The rear wall of an exhibit rover carries sensors, a stop button and raised dressing plates. This is the largest plate, on the left half. Positions are y to the left of the body's centre and z above the ground.

- Wall: white ABS, ending at y = 231 and reaching from z = 185 to 387. It is drilled to match the plate.
- Sensor pods: 76 mm circles at (0, 232) and (192, 236).
- Stop button's shroud: 60 mm circle at (0, 314), which must stay free for a hand.
- Frame beams behind the wall take M3 screws at z = 211 and z = 353 only.
- Dummy rivets: 2.5 mm shank, 5 mm head, glued.
- No load; white, to be seen from 2 m; ten a year.

The outer sensor pod takes the lower corner of the free area, so a rectangle would have to stay small. I use an L instead: 160 mm wide across the top and 94 mm wide below, 169 mm high in all. It passes the outer pod with 8 mm at its side and 4 mm above, and stays 22 mm from the stop button's shroud.

Laser-cut white ABS, 2 mm thick, matches the wall and shows a clear step. The cutter makes the inside corner as easily as the others, and all have a 9 mm radius.

Four 3.4 mm holes fall on the two beam lines, at y = 64 and 199 above and at y = 64 and 134 below, so the same screws hold plate, wall and frame. Sixteen rivet holes of 2.6 mm continue those rows round the outline, at 23 to 33 mm pitch to suit each side's length.

CAD program (build123d, mm):

```python
"""Large rear plate, drawn flat: x here is the rover's y, y here is its height z, and the face at z = 0 is the outer one."""

from build123d import *

Z = Vector(0, 0, 1)
CLEAR = {2.5: 2.9, 3: 3.4, 4: 4.5, 5: 5.5}
PLATE = 2
RIVET_HOLE = 2.6
LOW_BEAM_Z = 211
REAR_BEAM_Z = 353
PLATE_D = [(52, 197), (146, 197), (146, 278), (212, 278), (212, 366), (52, 366)]
REAR_SCREWS_D = [(64, REAR_BEAM_Z), (199, REAR_BEAM_Z), (64, LOW_BEAM_Z), (134, LOW_BEAM_Z)]
DOTS_D = ([(64 + 27 * i, REAR_BEAM_Z) for i in range(6)] + [(64, LOW_BEAM_Z + 28 * i) for i in range(5)] + [(88, LOW_BEAM_Z), (111, LOW_BEAM_Z)]
          + [(134, LOW_BEAM_Z + 27 * i) for i in range(4)] + [(166, 292), (199, 292), (199, 322)])
PLATE_R = 9


def flat_sketch(corners, radius=0, holes=()):
    """A polygon with rounded corners and holes (x, y, d)."""
    with BuildSketch() as flat:
        Polygon(*corners, align=None)
        if radius:
            fillet(flat.vertices(), radius)
        for d in {h[2] for h in holes}:
            with Locations(*[h[:2] for h in holes if h[2] == d]):
                Circle(d / 2, mode=Mode.SUBTRACT)
    return flat.sketch


def dotted(dots, screws):
    return [(*p, CLEAR[3] if p in screws else RIVET_HOLE) for p in dots]


sketch = flat_sketch(PLATE_D, PLATE_R, dotted(DOTS_D, REAR_SCREWS_D))
thickness = PLATE

with BuildPart() as piece:
    extrude(sketch, amount=thickness, dir=Z)

result = piece.part
```
